A toy's gearbox slows a small motor from 7,000 rpm by about 148:1. Three identical gears do most of it, stacked alternately on two parallel 2.5 mm steel pins. Design that gear.

- Module 0.5, 20° pressure angle.
- The motor's pinion has 10 teeth, profile shift +0.3, and runs 12.5 mm from the first gear's axis.
- The two pins are 12.95 mm apart, which includes 0.05 mm of deliberate closeness.
- The last gear drives a 40-tooth wheel, shift −0.3, whose clutch slips at 0.1 N m.
- Each gear sits 2.6 mm above the one before. Gears on the same pin repeat every 5.2 mm.
- The chamber's radius is 10.9 mm.
- Greased once. It should run quietly, so roundness matters.
- 1,800,000 a year.

The centre distances fix the teeth. With a 10-tooth pinion at 12.5 mm the large wheel has 40, and at 13 mm nominal its partner has 12. That gives 4 × (40/12)³ = 148. A 12-tooth pinion would be undercut, so it is shifted by +0.3 and the wheel by −0.3.

Acetal runs well on steel and, greased, on itself, and moulds to size. The wheel is 2.2 mm thick and the whole gear 5 mm long, which leaves 0.2 mm of end play in its 5.2 mm. The bore is 2.6 mm.

The last gear is loaded most: 0.1 N m at 10 mm radius is 10 N on the pinion's teeth. Over 2.4 mm of engaged width, with a form factor of about 0.32, that is 26 MPa.

A thick web would shrink unevenly and pull the rim out of round, so it is thinned to 1.4 mm. Three pads, evenly spaced at 5.4 mm radius, take pin gates, and the melt reaches the teeth equally all round.

CAD program (FreeCAD, mm):

```python
"""Compound gear."""

import math
import FreeCAD as App
import Part
from FreeCAD import Vector

MODULE, SHIFT, BACKLASH = 0.5, 0.3, 0.1
GEAR_PLAY = 0.1
PINION_TEETH = 12
WHEEL_TEETH = 40
WHEEL_T = 2.2
COMPOUND_L = 5
SHAFT_D = 2.5
GATE_R, GATE_PAD_D = 5.4, 2


def polar(r, angle):
    return Vector(r * math.cos(math.radians(angle)), r * math.sin(math.radians(angle)), 0)


def gear_face(module, teeth, shift):
    """Involute teeth of 20 degrees, one of them along x."""
    pitch, pressure = module * teeth / 2, math.radians(20)
    base, root, tip = pitch * math.cos(pressure), pitch - module * (1.25 - shift), pitch + module * (1 + shift - 0.1 * (teeth < 14))

    def involute(r):
        a = math.acos(min(base / r, 1))
        return math.tan(a) - a

    def half(r):
        return math.degrees((module * (math.pi / 2 + 2 * shift * math.tan(pressure)) - BACKLASH / 2) / (2 * pitch) + involute(pitch) - involute(r))

    def spot(r, way, k):
        return polar(r, 360 * k / teeth + way * half(r))

    foot, edges = max(base, root), []
    middle = (2 * foot + tip) / 3
    for k in range(teeth):
        if root < foot:
            edges.append(Part.LineSegment(spot(root, -1, k), spot(foot, -1, k)).toShape())
        edges.append(Part.Arc(spot(foot, -1, k), spot(middle, -1, k), spot(tip, -1, k)).toShape())
        edges.append(Part.LineSegment(spot(tip, -1, k), spot(tip, 1, k)).toShape())
        edges.append(Part.Arc(spot(tip, 1, k), spot(middle, 1, k), spot(foot, 1, k)).toShape())
        if root < foot:
            edges.append(Part.LineSegment(spot(foot, 1, k), spot(root, 1, k)).toShape())
        edges.append(Part.LineSegment(spot(root, 1, k), spot(root, -1, (k + 1) % teeth)).toShape())
    return Part.Face(Part.Wire(edges))


wheel = gear_face(MODULE, WHEEL_TEETH, -SHIFT).extrude(Vector(0, 0, WHEEL_T))
pinion = gear_face(MODULE, PINION_TEETH, SHIFT).extrude(Vector(0, 0, COMPOUND_L))
gear = wheel.fuse(pinion).removeSplitter()

# the web is thinned
web = Part.makeCylinder(7.8, 0.8).cut(Part.makeCylinder(3, 0.8))
for angle in (0, 120, 240):  # pads for the pin gates
    web = web.cut(Part.makeCylinder(GATE_PAD_D / 2, 0.8, polar(GATE_R, angle)))
gear = gear.cut(web)
gear = gear.cut(Part.makeCylinder((SHAFT_D + GEAR_PLAY) / 2, 3 * COMPOUND_L, Vector(0, 0, -COMPOUND_L)))

result = gear.removeSplitter()
Part.show(result)
```
